Inside the robot's wrist a hollow shaft drives the last axis, while the paint hoses pass through its middle in a fixed tube 28 mm across.

Count distances back from the point where its axis meets the next one, at 55°. Toward that point it drives an equal bevel gear: module 2, 23 teeth, 6 mm face. Three ball bearings, 40 × 52 × 7, start at 28, 201 and 234 mm. The first two sit in a sleeve round our shaft, against its shoulders at 35 and 201 mm, which hold them apart. A 0.5 mm shim goes ahead of the first. A spur gear with a 40 mm bore and a 5 mm keyway sits at 208.5 to 233.5 mm, between two more such shims. Everything slides on from the rear and must be held there, behind a shim at 241 to 241.5 mm. A 40 mm lip seal runs at 245 to 252 mm.

At the front, a fixed liner's O-ring seals in our bore 16 mm from the point; it suits a 30 mm bore. Torque is 19.6 N m, 40 at peak. Grease all round. 400 a year.

The bearings fix the outside at 40 mm and the O-ring fixes the bore at 30, which also clears the hose tube by 1 mm all round. That leaves a 5 mm wall, and 40 N m twists it at only 5 MPa.

I turn it from 42CrMo4 tube and cut the bevel teeth on it in one piece, because a separate gear would need a joint where there is no room. The shoulder at 27.5 mm takes the shim. Behind it one ground seat serves all three bearings and the gear, and a circlip groove at 241.5 mm holds the stack.

The key seat is 3 mm deep and leaves 2 mm of wall. The front of the bore opens to 31.4 mm so that the O-ring slides in unhurt. At the toe of the teeth this leaves only about 1.25 mm of metal under the tooth gaps, the thinnest spot. Teeth and seal track are hardened.

The model, in CadQuery:

```python
"""Twist tube."""

import math
import cadquery as cq

PLAY = 0.04
OBLIQUE = 55
PASSAGE = 30
SPUR_FACE = 16
SPUR_Z = (-182, -203, -229)
BEVEL_BACKLASH = 0.02
SHIM_T = 0.5
KEY = 5
SHAFT_KEY = (5, 18, 3)
TWIST_KEY_Z = SPUR_Z[2] + 10
CIRCLIPS = {14: (13.4, 19, 1), 40: (37.5, 47, 1.75), 60: (57, 68, 2)}  # DIN 471: groove, outside, thickness
BEVEL_MODULE = 2
MITRE_TEETH = 23
MITRE_FACE = 6
STUB = 0.8  # addendum of the bevels in modules
TUBE_BEARING = (40, 52, 7)
SLEEVE_Z, TUBE_Z = (-208, -36), (-253, -28)  # the sleeve round this tube, and the tube: rear end, and front face of the first bearing
TWIST_HUB = SLEEVE_Z[0] - SHIM_T - SPUR_Z[2] - SPUR_FACE
TAIL_BEARING_Z = SPUR_Z[2] - TWIST_HUB - SHIM_T - TUBE_BEARING[2]
TUBE_CLIP_Z = TAIL_BEARING_Z - SHIM_T
LINER_LEAD_IN = (1.4, 2.2)  # widening in diameter, and length: 18 degrees, at the mouth of the bore, for the liner's O-ring


def turned(profile):
    """Revolves a profile of (diameter, z) about the Z axis."""
    half = [(d / 2, z) for d, z in profile]
    return cq.Workplane("XZ").polyline(half).close().revolve(360, (0, 0, 0), (0, 1, 0))


def key_seat(shaft, z, key, width=KEY):
    _, length, depth = key
    seat = cq.Plane(origin=(shaft / 2, 0, z), xDir=(0, 0, 1), normal=(1, 0, 0))
    return cq.Workplane(seat).slot2D(length, width).extrude(-depth)


def flank_angle(module, teeth, radius, backlash):
    """Half the angle that a 20 degree involute tooth takes up at that radius, less its share of the mesh's backlash."""
    pressure, pitch_r = math.radians(20), module * teeth / 2
    roll = math.acos(min(1, pitch_r * math.cos(pressure) / radius))
    return (math.pi - backlash / module) / 2 / teeth + math.tan(pressure) - pressure - math.tan(roll) + roll


def pitch_cone(teeth, mate):
    """Half angle and length of a wrist bevel's pitch cone. Its apex is the origin, and the gear lies below it."""
    shafts = math.radians(180 - OBLIQUE)
    angle = math.atan2(math.sin(shafts), mate / teeth + math.cos(shafts))
    return angle, BEVEL_MODULE * teeth / 2 / math.sin(angle)


def bevel_rim(teeth, mate, width):
    """Profile of the toothed rim, from behind the heel over the tips to behind the toe."""
    angle, length = pitch_cone(teeth, mate)
    heel = [(2 * (length * math.sin(angle) + h * math.cos(angle)), h * math.sin(angle) - length * math.cos(angle)) for h in (-1.5 * BEVEL_MODULE, STUB * BEVEL_MODULE)]
    return heel + [(d * (1 - width / length), z * (1 - width / length)) for d, z in heel[::-1]]


def bevel_gap(teeth, mate):
    """One flank of a tooth gap at the heel, as (half width, height over the pitch cone): three points of its arc, from the root up."""
    virtual = teeth / math.cos(pitch_cone(teeth, mate)[0])
    pitch_r, flank = BEVEL_MODULE * virtual / 2, []
    for h in (-1, 0, 1):
        r = pitch_r + h * BEVEL_MODULE
        half = math.pi / virtual - flank_angle(BEVEL_MODULE, virtual, r, BEVEL_BACKLASH)
        flank.append((r * math.sin(half), r * math.cos(half) - pitch_r))
    return flank


def heel_plane(teeth, mate, share=1.0):
    """The plane square to the pitch line of the gap that lies toward +X, at that share of the cone's length."""
    angle, length = pitch_cone(teeth, mate)
    along = cq.Vector(math.sin(angle), 0, -math.cos(angle))
    return cq.Plane(origin=along * (length * share), xDir=(0, 1, 0), normal=along)


def bevel_teeth(teeth, mate, width):
    """Straight gaps that run toward the apex, and leave a tooth toward +X."""
    ends = []
    for share in (0.98 - width / pitch_cone(teeth, mate)[1], 1.02):
        flank = [(x * share, y * share) for x, y in bevel_gap(teeth, mate)]
        other = [(-x, y) for x, y in flank]
        ends.append(
            cq.Workplane(heel_plane(teeth, mate, share))
            .moveTo(*flank[0])
            .threePointArc(flank[1], flank[2])
            .lineTo(*other[2])
            .threePointArc(other[1], other[0])
            .close()
            .val()
        )
    gap = cq.Solid.makeLoft(ends, True)
    return cq.Workplane("XY").polarArray(0, 180 / teeth, 360, teeth).eachpoint(lambda loc: gap.moved(loc))


def groove(shaft, z0):
    """Profile of a circlip's groove, upward from z0."""
    bottom, _, thick = CIRCLIPS[shaft]
    return [(shaft - PLAY, z0), (bottom, z0), (bottom, z0 + thick + 0.1), (shaft - PLAY, z0 + thick + 0.1)]


def sleeve_outside(d, end, clip_z, shoulder, lead=2):
    """A hollow shaft with a circlip at its end, and one ground seat for its spur gear and the bearings."""
    return [(d - PLAY - 2, end), (d - PLAY, end + 1.2), *groove(d, clip_z - CIRCLIPS[d][2] - 0.1), (d - PLAY, clip_z + lead), (d, clip_z + lead + 1), (d, shoulder)]


def mitre_head(shoulder):
    rim = bevel_rim(MITRE_TEETH, MITRE_TEETH, MITRE_FACE)
    wider, long = LINER_LEAD_IN
    return [(rim[0][0], shoulder), *rim, (PASSAGE + wider, rim[-1][1]), (PASSAGE, rim[-1][1] - long)]


def twist_tube_profile():
    end, shoulder = TUBE_Z[0], TUBE_Z[1] + SHIM_T
    return [(PASSAGE, end), *sleeve_outside(TUBE_BEARING[0], end, TUBE_CLIP_Z, shoulder, 1), *mitre_head(shoulder)]


tube = (
    turned(twist_tube_profile())
    .cut(key_seat(TUBE_BEARING[0], TWIST_KEY_Z, SHAFT_KEY))
    .cut(bevel_teeth(MITRE_TEETH, MITRE_TEETH, MITRE_FACE))
)

result = tube
```
